This part closes one end of a 24 mm air cylinder and carries a shock absorber. Datum: the cylinder's centre on the joint face, z outward, y up.
- Cylinder mouth: a cone, 25.5 mm at the face, narrowing to 24 at 1.3 mm deep. An O-ring 23 × 1 seals there.
- Body threads: M3 at x ±11, y ±10.2.
- Air arrives through a 1.5 mm hole at y 14.6, sealed by an O-ring 1.5 × 1, and must reach the cylinder.
- Absorber M12 × 1 on the centre, its nose at z 2, with a seal washer 16.5 × 2.5 and a jam nut 14 across flats outside. It takes up to 2 J over a 5 mm stroke.
- The piston normally halts at z −2.4. If its stop is missing, the cap must catch it before z −1.6.
- Pressure 7 bar, dry air.
- The machine's mounting plane lies 16.8 mm to one side of the centre.
- 1,200 a year.

At 7 bar the cone's area gives 357 N. The absorber's 2 J over 5 mm adds 400 N on average, and I allow twice that at its peak. Together that is 1157 N, about 290 N on each M3 screw, which it carries several times over, so strength is easy and the air path shapes the part. I mill it from 6061-T6 in two set-ups and anodise it.

A spigot 23.9 mm in diameter and 1.9 long centres the cap and catches a runaway piston at z −1.9. Its 23.2 mm neck holds the O-ring in the cone. Air enters at y 14.6, and a crescent slot 1.5 mm wide, cut from inside the chamber, joins it to the cylinder without a cross drilling to plug. The cap therefore reaches 17 mm above the centre but only 13.2 below.

Width is 28.6 mm, which stays 2.5 mm off the mounting plane. The 22.5 mm length gives the absorber nearly 17 mm of thread. Outside, the seal washer is sunk in a central rib, with the jam nut on top of it, while the screw heads sit 2 mm lower on either side.

CAD program (CadQuery, mm):

```python
"""End cap. z runs outward from the joint face, y up."""

import cadquery as cq

EDGE = 0.3
TAP_EDGE = 0.1
CORNERS = ((-1, -1), (1, -1), (1, 1), (-1, 1))
SIDES = (1, -1)  # above, below
BORE = 24
AIR_D = 1.5
AIR_UP = 14.6
M3_CLEAR = 3.4
CAP_LENGTH, CAP_WIDE, CAP_UP, CAP_DOWN, CAP_CORNER = 22.5, 28.6, 17, 13.2, 0.5
RIB, LIP, CHANNEL_DEPTH = 5.7, 14.8, 2  # the screw heads lie in a channel above the rib and a step below it
CAP_SCREW_ACROSS, CAP_SCREW_UP = 11, 10.2
CAP_SCREWS = [(i * CAP_SCREW_ACROSS, k * CAP_SCREW_UP) for i, k in CORNERS]
SPIGOT_D, SPIGOT_LENGTH = BORE - 0.1, 1.9  # the piston's stop if a stop screw is out
NECK_D, NECK_W = 23.2, 1.3  # holds the O-ring 23 x 1 in the bore's cone
CHAMBER_D, CHAMBER_DEPTH = 21.5, 3.1
CRESCENT_D, CRESCENT_UP, CRESCENT_Z, CRESCENT_W = 14, 8.3, 1.6, 1.5
AIR_SEAT_D, AIR_SEAT_DEPTH = 3.6, 0.8  # for an O-ring 1.5 x 1
WASHER_T = 2.5
WASHER_SEAT_D = 17
WASHER_Z = CAP_LENGTH - WASHER_T
SHOCK_D = 12


def turned(*outline):
    """A solid of revolution about z, from (radius, z) corners."""
    return cq.Workplane("XZ").polyline(outline).close().revolve(360, (0, 0, 0), (0, 1, 0))


channels = (
    cq.Workplane("XY", origin=(0, 0, CAP_LENGTH))
    .pushPoints([(0, s * (RIB + LIP) / 2) for s in SIDES])
    .rect(2 * CAP_WIDE, LIP - RIB)
    .extrude(-CHANNEL_DEPTH)
)
cap = (
    cq.Workplane("XY")
    .center(0, (CAP_UP - CAP_DOWN) / 2)
    .rect(CAP_WIDE, CAP_UP + CAP_DOWN)
    .extrude(CAP_LENGTH)
    .edges("|Z")
    .fillet(CAP_CORNER)
    .cut(channels)
    .edges(">Z")
    .chamfer(EDGE)
)

# spigot with the O-ring's neck, air chamber, the absorber's thread and the seat of its seal washer
cap = cap.union(
    turned((0, 0), (NECK_D / 2, 0), (NECK_D / 2, -NECK_W), (SPIGOT_D / 2, -NECK_W), (SPIGOT_D / 2, EDGE - SPIGOT_LENGTH),
           (SPIGOT_D / 2 - EDGE, -SPIGOT_LENGTH), (0, -SPIGOT_LENGTH))
)
cap = cap.cut(
    turned((0, -SPIGOT_LENGTH), (CHAMBER_D / 2, -SPIGOT_LENGTH), (CHAMBER_D / 2, CHAMBER_DEPTH), (SHOCK_D / 2, CHAMBER_DEPTH),
           (SHOCK_D / 2, WASHER_Z - TAP_EDGE), (SHOCK_D / 2 + TAP_EDGE, WASHER_Z), (WASHER_SEAT_D / 2, WASHER_Z),
           (WASHER_SEAT_D / 2, CAP_LENGTH), (0, CAP_LENGTH))
)
cap = cap.cut(cq.Workplane("XY", origin=(0, CRESCENT_UP, CRESCENT_Z)).circle(CRESCENT_D / 2).extrude(CRESCENT_W))

air = cq.Workplane("XY", origin=(0, AIR_UP, 0))
cap = cap.cut(air.circle(AIR_SEAT_D / 2).extrude(AIR_SEAT_DEPTH))
cap = cap.cut(air.circle(AIR_D / 2).extrude(CRESCENT_Z + CRESCENT_W / 2))

cap = cap.cut(cq.Workplane("XY").pushPoints(CAP_SCREWS).circle(M3_CLEAR / 2).extrude(CAP_LENGTH))

result = cap
```
